Design the control that locks a compass needle for carrying. Datum is the underside of the compass bowl. The bowl's floor is 2.3 mm thick, with an M3 x 0.5 hole 4.5 mm from the centre. Inside, a flat spring leaf lies 3.5 above the datum. Locked, you hold it up by 0.8, against about 4 N; released, you leave it flat. Both ends of the travel need a definite stop, and the user must not be able to lose the part.

It is worked by finger and thumb from below, through a 10.5 mm hole in a 2 mm plate that lies against the bowl. Don't hang more than 10 mm below the datum. Inside the bowl the nearest fixed thing is a 3.2 mm collar on the centre. Non-magnetic, please; 1,500 a year.

A 0.8 mm lift on an M3 x 0.5 thread takes 1.6 turns. The stops are built in. Locked, the 10 mm knob seats on the bowl's underside. Released, an E-clip in a groove near the tip lands on the floor inside and keeps the screw captive.

From the knob's face the screw is 4.3 long: 3.5 to reach the leaf plus the 0.8 of lift. The groove is 0.45 wide for a 0.4 clip, with 0.8 of metal beyond it. The clip is 4 mm across and clears the central collar by 0.9. Past the thread, the tip is 2.4 across so that it passes up through the tapped hole.

The knob is 6 high. Locked, 4 mm still stands below the plate for the fingers; released, it hangs 6.8 below the bowl. A relief under it lets it seat flat. C360 brass is non-magnetic and is turned complete from bar in one chucking. Order the E-clip in phosphor bronze: the usual spring steel would pull the needle.

The model, in OpenSCAD:

```openscad
/*
Lock screw, tip up. z = 0 is the knob's face: on the bowl's underside when locked, 0.8 below it when released.
*/

$fn = 96;

PLAY = 0.05;
EDGE = 0.3;  // chamfer of turned pieces
FLOOR_T = 2.3;
SHELF_Z = 3.5;
LOCK_D = 3;
LOCK_STROKE = 0.8;
LOCK_ROOT = 2.3;
LOCK_RELIEF = 1;
LOCK_KNOB_D = 10;
LOCK_KNOB_H = 6;
CLIP_BORE = 1.5;
CLIP_T = 0.4;
LOCK_L = LOCK_STROKE + SHELF_Z;
LOCK_TIP = LOCK_D - 2 * EDGE;
CLIP_Z = LOCK_STROKE + FLOOR_T;

// A solid of revolution about z from [diameter, z].
module turned(profile) {
    rotate_extrude()
        polygon([for (p = profile) [p[0] / 2, p[1]]]);
}

groove = CLIP_Z - PLAY;
head = CLIP_Z + CLIP_T;

module screw() {
    turned([
        // knob
        [0, -LOCK_KNOB_H],
        [LOCK_KNOB_D - 2 * EDGE, -LOCK_KNOB_H],
        [LOCK_KNOB_D, -LOCK_KNOB_H + EDGE],
        [LOCK_KNOB_D, -EDGE],
        [LOCK_KNOB_D - 2 * EDGE, 0],
        // shank
        [LOCK_ROOT, 0],
        [LOCK_ROOT, LOCK_RELIEF],
        [LOCK_D, LOCK_RELIEF],
        [LOCK_D, groove - EDGE],
        [LOCK_TIP, groove],
        // clip groove and tip
        [CLIP_BORE, groove],
        [CLIP_BORE, head],
        [LOCK_TIP, head],
        [LOCK_TIP, LOCK_L - EDGE],
        [LOCK_TIP - 2 * EDGE, LOCK_L],
        [0, LOCK_L]
    ]);
}

screw();
```
